On a microscope's coarse focus, a wave washer brakes the knob. A plastic ring, screwed along a fixed sleeve, sets the washer's squeeze. This part goes between ring and washer, so that turning the knob never turns the ring.
- Sleeve: 16 mm diameter with two flats 14 mm apart; it doesn't turn.
- Ring: flat face, 20 to 52 mm in diameter, the datum.
- Wave washer: 39.2 x 46.6 mm, 50 N, 2.2 mm high as fitted, against a hub 3 mm from the datum.
- The knob's skirt, 47.8 mm inside, starts 1 mm from the datum and turns.
- The part must slide along the sleeve when the ring is adjusted.
- Friction 0.15, greased in use; 5 to 35 °C.
- 3,000 a year.

The washer can drag this plate round with 50 x 0.15 x 21.5 = 161 N mm. If that reached the ring, each turn of the knob would shift the ring on its thread and change the brake. The bore therefore has two flats 14.3 mm apart that hold on the sleeve's flats. With 0.15 mm a side the plate still slides along the sleeve.

It is laser-cut from 0.8 mm stainless spring steel, which fills the space up to the washer, and tumbled to take off the burrs. The hard sheet gives the washer's wave crests a smooth track; on the bare plastic they would wear grooves, and the brake would slacken.

The outside is 47.3 mm: 0.35 mm beyond the washer all round, and still inside the 47.8 mm skirt.

The model, in FreeCAD:

```python
"""Friction plate. Keyed to the sleeve, so that the knob can't drag the tension ring round."""

import math

import FreeCAD as App
import Part
from FreeCAD import Vector

SLEEVE_D = 16
SLEEVE_FLATS = 14
HUB_D = 47.3
FRICTION_T = 0.8

# Round bore with two flats, parallel to X
r = SLEEVE_D / 2 + 0.15
y = (SLEEVE_FLATS + 0.3) / 2
x = math.sqrt(r**2 - y**2)
bore = Part.Wire([
    Part.LineSegment(Vector(-x, -y, 0), Vector(x, -y, 0)).toShape(),
    Part.Arc(Vector(x, -y, 0), Vector(r, 0, 0), Vector(x, y, 0)).toShape(),
    Part.LineSegment(Vector(x, y, 0), Vector(-x, y, 0)).toShape(),
    Part.Arc(Vector(-x, y, 0), Vector(-r, 0, 0), Vector(-x, -y, 0)).toShape(),
])

plate = Part.makeCylinder(HUB_D / 2, FRICTION_T)
plate = plate.cut(Part.Face(bore).extrude(Vector(0, 0, FRICTION_T)))

result = plate
Part.show(result)
```
